Below a desk's main top, an upright panel closes the view between pedestal and end panel and keeps the desk from racking. Measure x from the pedestal and z from the panel's foot, in mm.

- The pedestal and end panel are 1,235 apart.
- Desk top at z = 657: cam bolts at x = 70, 617.5 and 1,165.
- Pedestal: 5 x 50 screws through its 15 thick side at z = 100 and 497.
- End panel: cam bolts at z = 55 and 602.
- A trim panel butts the visitor's face at x = 1,209.5: 5 mm screws at z = 90, 328.5 and 567, driven from the sitter's side.
- Cables with 30 thick plugs must pass near both ends, also after the top is on.
- Dragging the desk racks it with about 450 N.
- Visitors see one face.
- 12,000 a year.

Racking is best resisted by one sheet fixed on three edges, so the panel fills the whole 1,235 x 657 mm opening. It is 15 mm MDF, enough for a 12 mm deep cam pocket with 3 mm left. The pockets are on the sitter's side, away from visitors.

For the cables I cut two scallops into the upper edge, centred 200 mm from each end. They are 35 mm deep, so a 30 mm plug passes under the top. Each is an arc of 100 mm radius, blended into the edge with 50 mm radii, so the mouth has no sharp corners. But the cables bend over the scallops' edges on the panel's two faces, and square ones could chafe them, so these are rounded to 2 mm. The rounding runs on along the whole upper edge, which still bears on the desk top with 11 of its 15 mm. The mouth is about 193 mm wide and still ends some 26 mm short of the nearest cam pocket.

The pedestal end has two pilots 35 mm deep for long screws. The trim panel's three holes are countersunk on the sitter's side. The panel is sawn, scalloped, rounded along the upper edge on both faces, bored and painted.

The model, in CadQuery:

```python
"""Main modesty panel.

x is measured from the panel's middle: the pedestal is at x = -617.5, the end panel at 617.5.
z is measured from the panel's foot, and the sitter's side looks toward -y.
A cap is the board on the plinth under the pedestal or the end panel; the pilaster's side is the trim panel.
"""

import cadquery as cq

HEIGHT, TOP_T, CAP_T, T = 780, 25, 18, 15
MAIN_L = 1680
PLINTH_H = 75
GLIDE_H = 5
LEDGE = 20  # a cap stands out beyond its panels
PEDESTAL_W = 390
END_ROW = 60.5  # from the cap's inner edge to the end panel's screws
SCALLOP_IN, SCALLOP_DEEP, SCALLOP_R = 200, 35, 100  # cable ways
EDGE_R = 2  # where the cables bend over the panel's faces
DECK, UNDER = GLIDE_H + PLINTH_H + CAP_T, HEIGHT - TOP_T
SIDE_H = UNDER - DECK
CAP_W = END_ROW + T / 2 + LEDGE
REAR_Y = MAIN_L - LEDGE
MODESTY_L = REAR_Y - T - LEDGE - PEDESTAL_W
PILASTER_W = CAP_W - 2 * LEDGE
JOINT_IN = 70
CAM_D, CAM_DEEP, CAM_IN, BOLT_HOLE = 15, 12, 34, 8  # standard 15 mm cam fitting
CAM_ROWS, SCREW_ROWS = (55, SIDE_H - 55), (90, SIDE_H / 2, SIDE_H - 90)
TIE_ROWS = (100, SIDE_H - 160)
PILOT = {3.5: 2.5, 4: 2.8, 4.2: 3, 4.8: 3.5, 5: 3.5}  # drill for each screw size
LONG_SCREW = (5, 50)


def both(x):
    return -x, x


TOP_CAMS = (*both(MODESTY_L / 2 - JOINT_IN), 0)
PILASTER_X = MODESTY_L / 2 + 1.5 * T - PILASTER_W  # centre line of the pilaster's side

FACE = cq.Workplane("XZ", origin=(0, -T / 2, 0))
TOP = cq.Workplane("XY", origin=(0, 0, SIDE_H))
CAM_END = cq.Workplane("YZ", origin=(MODESTY_L / 2, 0, 0))
TIE_END = cq.Workplane("ZY", origin=(-MODESTY_L / 2, 0, 0))

# Panel with its cable ways
scallops = (
    cq.Workplane("XZ")
    .pushPoints([(x, SIDE_H - SCALLOP_DEEP + SCALLOP_R) for x in both(MODESTY_L / 2 - SCALLOP_IN)])
    .circle(SCALLOP_R)
    .extrude(T, both=True)
)
panel = (
    cq.Workplane("XY")
    .box(MODESTY_L, T, SIDE_H, centered=(True, True, False))
    .cut(scallops)
    .edges("|Y and (not <X) and (not >X)")
    .fillet(SCALLOP_R / 2)
    .edges("%CIRCLE")  # the scallops' on both faces; the rounding runs on along the upper edge
    .fillet(EDGE_R)
)

# Bolt holes in the edges, and the cam pockets that they meet
bolt_depth = CAM_IN - CAM_D / 3
panel = (
    panel.copyWorkplane(TOP)
    .pushPoints([(x, 0) for x in TOP_CAMS])
    .hole(BOLT_HOLE, bolt_depth)
    .copyWorkplane(CAM_END)
    .pushPoints([(0, z) for z in CAM_ROWS])
    .hole(BOLT_HOLE, bolt_depth)
    .copyWorkplane(FACE)
    .pushPoints(
        [(x, SIDE_H - CAM_IN) for x in TOP_CAMS]
        + [(MODESTY_L / 2 - CAM_IN, z) for z in CAM_ROWS]
    )
    .hole(CAM_D, CAM_DEEP)
)

# Pilots for long screws in the other end
screw_d, screw_l = LONG_SCREW
pilot_d = PILOT[screw_d]
panel = (
    panel.copyWorkplane(TIE_END)
    .pushPoints([(z, 0) for z in TIE_ROWS])
    .hole(pilot_d, min(screw_l - T + 1, 10 * pilot_d))
)

# Countersunk holes for the screws into the pilaster
panel = (
    panel.copyWorkplane(FACE)
    .pushPoints([(PILASTER_X, z) for z in SCREW_ROWS])
    .cskHole(screw_d + 0.5, 2 * screw_d, 90)
)

result = panel
```
